The boost stage of a 600 W supply stores its energy in this part, 65,000 times a second.
- 600 µH, for 6.6 A of mains current at worst, losing about 5 W.
- Two leads go into 1.45 mm board holes, 20 apart. The line through them lies 4 mm to one side of the part's centre.
- Room above the board: 36 along the holes' line, 17 across, and 34.7 high, where the fins of a live heat sink begin.
- Fan air at up to 65 °C flows along the 36 mm direction.
- The module gets carried and knocked, so the part must sit steadily; a bead of silicone may be added.
- Yearly need: 100,000.

A ring core keeps its field inside, which matters this close to a heat sink and a steel wall. I buy one wound on iron powder, rated 8 A, which leaves about 20% over the 6.6 A. Those are effective values: the mains crest is 9.3 A, and the inductance left there is to be measured.

The wound ring is 31 across and 14 thick. Lying flat it would need 31 of the 17 mm available, so it stands on edge. That uses the height: its top is at 32.5, 2.2 under the fins. Both flat faces then lie along the air and shed the 5 W.

A ring on edge would rock on two leads, so it stands on a plate 24 x 14 and 2 thick, with silicone at assembly. The leads are 1.2 mm, at ±10 along the plate and 4 off its centre.

The model, in CadQuery:

```python
"""Boost choke. A wound ring that stands on a plate."""

import cadquery as cq

BOARD_T = 1.6
LEAD_END = -BOARD_T - 1.4
BOOST_LEADS = [(-10, -4, 1.2), (10, -4, 1.2)]

outer = 31
width = 14
pins = BOOST_LEADS

section = (
    cq.Sketch()
    .push([(outer * 0.35, 0)])
    .rect(outer * 0.3, width)
    .reset()
    .vertices()
    .fillet(3)
)
ring = (
    cq.Workplane("XY", origin=(0, 0, outer / 2 + 1.5))
    .placeSketch(section)
    .revolve(360, (0, 0, 0), (0, 1, 0))
)
plate = cq.Workplane("XY").box(24, width, 2, centered=(True, True, False))
choke = ring.union(plate)

for x, y, d in pins:
    lead = cq.Workplane("XY", origin=(x, y, LEAD_END)).circle(d / 2).extrude(1 - LEAD_END)
    choke = choke.union(lead)

result = choke
```
